- Job: leads a robot arm's cable harness down through the spinning hollow shafts of the base gearbox and motor, so that it never touches them.
- Datum: the top of the column's floor, z = 0, on the slewing axis. The tube belongs to the column and turns with it, ±170°.
- Column: a 48 mm bore from z = 0 to −14. On the floor stand twelve screw heads, 8.5 mm across, on a 72 mm circle.
- Spinning shafts: 36 mm bore from z = −15 to −172.5, up to 4,000 rpm.
- Fixed motor end case: 36 mm bore from z = −173.5 to −175.5, with free space below.
- The harness twists inside the tube and needs the widest, smoothest passage possible.
- Dry interior, some grease.
- 1,000 a year.

The tube hangs from the column and is 177 mm long below the floor, so its far end would wander into the spinning bore if nothing held it. A bead there, 35.6 mm across, runs in the fixed end case with 0.2 mm of room all round. The rest of the tube is 34 mm across and stays 1 mm clear of the shafts.

I mould it in PBT, which is tough and slides well against the cables and the case. Such a long bore needs draft, and a single core would take it all from one end. Two cores meet half way, each with at least 0.55°. The passage is then 29.6 mm in the middle and 31.3 mm towards the ends, with walls of 2.2 down to about 1.4 mm.

The bead has to stay in its case as the tube grows. PA6 would take up moisture from the air and grow by about 0.6%, which is 1.1 mm over the tube's 177 mm, and 30 °C of warming would add 0.3 mm. A bead with only 1 mm of its full width in the end case would then slip out below, and the far end's room would grow from 0.2 to about 0.5 mm, before any moulding error. PBT hardly swells: moisture and the same warming lengthen it by about 0.5 mm together. The bead's full width also reaches up to z = −173.5, the top of the end case, so that 1.5 of the case's 2 mm still hold it when the tube has grown. It ends 1 mm below the spinning shafts.

At the top, a 47.8 mm spigot centres the tube in the column's bore, where it is bonded. Smooth PBT takes glue poorly, so the spigot is roughened first. A 55.8 mm collar rests on the floor inside the ring of screw heads. The mouth is a funnel, so the harness meets no sharp edge there. At the far end the harness drags over the inner rim as the tube turns. A bare corner there, of about 105°, would chafe it, so the rim is rounded to a radius of 0.8 mm.

CAD program (FreeCAD, mm):

```python
"""A1 guide tube. Lines the spinning bores of reducer and motor, and is centred by its bead in the motor's fixed end case; z = 0 is the column's floor."""

import math
import FreeCAD as App
import Part
from FreeCAD import Vector

MOULD_DRAFT = 1
CORE_DRAFT = 0.55
HOLLOW_32_BORE = 36
COLUMN_BORE = 48


def rise(high, draft=MOULD_DRAFT):
    return high * math.tan(math.radians(draft))


def section(profile):
    """The half section of a round piece, ready to revolve about z."""
    points = [Vector(r, 0, z) for r, z in profile]
    return Part.Face(Part.makePolygon(points + points[:1]))


TUBE_LOW = {1: -177, 4: -127.5}  # entry 1 is this tube's far end, and its two cores meet half way; entry 4 is not used here

r, seat, low = HOLLOW_32_BORE / 2 - 1, COLUMN_BORE / 2 - 0.1, TUBE_LOW[1]
waist = r - 2.2
mouth = waist + rise(-low / 2, CORE_DRAFT)

# moulded in PBT, which hardly swells
tube = section([(r - 0.8, low), (r + 0.2, low), (r + 0.8, low + 1), (r + 0.8, low + 3.5), (r, low + 4.3), (r, -12.5), (seat, -6), (seat, 0), (seat + 4, 0.1), (seat + 4, 2),
                (seat - 1, 2), (seat - 2, 1), (seat - 2.2, -5.2), (mouth + 1, -10.2), (mouth, -13), (waist, low / 2), (mouth, low + 2)]).revolve(Vector(0, 0, 0), Vector(0, 0, 1), 360)
end_circles = [e for e in tube.Edges if isinstance(e.Curve, Part.Circle) and abs(e.CenterOfMass.z - low) < 0.01]
rim = min(end_circles, key=lambda e: e.Curve.Radius)
tube = tube.makeFillet(0.8, [rim])  # the harness drags over this rim

result = tube
Part.show(result)
```
